- Rear left leg of a bathroom cabinet, 1,100 mm high, on a 2 mm rubber pad.
- Datum: z up from the floor; x = 0 on the side rails' mid-plane, x pointing into the cabinet; y pointing rearward.
- Four side rails meet it at y = -13.5. Their round-edged tenons are 17.8 high, 7.8 thick and 11 long, centred at x = 0, z = 67, 485, 790 and 1,085.
- Side panel: 4 thick, at x = 0, z 77 to 475, edge at y = -8.5.
- Cross rails butt at x = 13.5. Countersunk 5 x 60 screws, heads 10 across, enter them at y = 4.5, z = 72, 486.5, 784 and 1,084, and need 25 mm of thread there.
- Back panel: 4 thick, at y = 4.5, z 83 to 477, edge at x = 8.5.
- Panels move about 1 mm with damp.
- Load: 25 N down per screw.
- 10,000 a year.

Rails arrive from two directions at nearly the same heights, so the section must hold a mortise and a crossing screw side by side. I take 27 mm square laminated bamboo, sawn from moulded stock with 3 mm rounded edges. The mortises are 11.5 mm deep, which leaves 0.5 mm for glue beyond the tenons and 3.75 mm of wood before the 5.5 mm screw holes. A 60 mm screw then has 33 mm left for the rail.

The mortises are 18 x 8 mm with round ends, as a router leaves them. Both panel grooves are 4.4 mm wide and 5.8 mm deep, so each panel has 0.8 mm free beyond its edge. The side groove runs out into the two lower mortises. The back groove is stopped 2.2 mm beyond the panel at each end, so its round ends clear the square corners. The four holes are countersunk on the outer face. At the weakest section, 100 N / 480 mm² gives 0.2 MPa.

The model, in FreeCAD:

```python
"""Rear left post."""

import FreeCAD as App
import Part
from FreeCAD import Vector

HEIGHT = 1100
FLOOR_TOP, ROOF_TOP = 88, 500  # the cupboard's floor, and the shelf that roofs it
MIDDLE_TOP = (ROOF_TOP + HEIGHT) / 2
ROUND = 3
ROOM = 0.5  # beyond the tenons
POST = 27
PAD_T = 2
BAR_H = 30
MIDDLE_RISE = 5  # the middle side rails stand above their shelf
MORTISE_W, MORTISE_L, TENON_L = 8, 18, 11
FLOOR_T = 6
GROOVE_W, GROOVE_D, PANEL_IN = 4.4, 5.8, 5  # side and back panels float in grooves
SIDE_RAIL_ZS = [top - BAR_H / 2 for top in (FLOOR_TOP - FLOOR_T, ROOF_TOP, MIDDLE_TOP + MIDDLE_RISE, HEIGHT)]
RAIL_H = 28
RAIL_OUT = 4.5  # the cross rails' screws and the back panel lie this far behind the post's middle
BACK_Z = FLOOR_TOP - PANEL_IN
BACK_H = ROOF_TOP - RAIL_H + PANEL_IN - BACK_Z
SCREW_D = 5
SCREW_HOLE = 5.5
SCREW_DROP = 16  # below the top of its shelf
ROOF_SCREW_DROP = 13.5  # the roof's screws lie higher, clear of the back panel's groove
SCREW_ZS = [FLOOR_TOP - SCREW_DROP, ROOF_TOP - ROOF_SCREW_DROP, MIDDLE_TOP - SCREW_DROP, HEIGHT - SCREW_DROP]


def slot(centre, length, width, inward):
    """An upright slot with round ends, sunk from its centre on a face by the vector inward."""
    across = inward.cross(Vector(0, 0, 1)).normalize() * (width / 2)
    rise = Vector(0, 0, width / 2)
    top = centre + Vector(0, 0, (length - width) / 2)
    bottom = centre - Vector(0, 0, (length - width) / 2)
    outline = Part.Wire([
        Part.Arc(top - across, top + rise, top + across).toShape(),
        Part.LineSegment(top + across, bottom + across).toShape(),
        Part.Arc(bottom + across, bottom - rise, bottom - across).toShape(),
        Part.LineSegment(bottom - across, top - across).toShape(),
    ])
    return Part.Face(outline).extrude(inward)


side = -1
end = 1

post = Part.makeBox(POST, POST, HEIGHT - PAD_T, Vector(-POST / 2, -POST / 2, PAD_T))
post = post.makeFillet(ROUND, [e for e in post.Edges if e.BoundBox.ZLength > POST])

# mortises for the side rails
cuts = [
    slot(Vector(0, -end * POST / 2, z), MORTISE_L, MORTISE_W, Vector(0, end * (TENON_L + ROOM), 0))
    for z in SIDE_RAIL_ZS
]

# groove for the side panel
cuts.append(slot(
    Vector(0, -end * POST / 2, sum(SIDE_RAIL_ZS[:2]) / 2),
    SIDE_RAIL_ZS[1] - SIDE_RAIL_ZS[0] + GROOVE_W,
    GROOVE_W,
    Vector(0, end * GROOVE_D, 0),
))

# stopped groove for the back panel
cuts.append(slot(
    Vector(-side * POST / 2, RAIL_OUT, BACK_Z + BACK_H / 2),
    BACK_H + GROOVE_W,
    GROOVE_W,
    Vector(side * GROOVE_D, 0, 0),
))

# countersunk screw holes
for z in SCREW_ZS:
    head = Vector(side * POST / 2, end * RAIL_OUT, z)
    inward = Vector(-side, 0, 0)
    cuts.append(Part.makeCylinder(SCREW_HOLE / 2, POST, head, inward))
    cuts.append(Part.makeCone(SCREW_D, 0, SCREW_D, head, inward))

result = post.cut(cuts).removeSplitter()
Part.show(result)
```
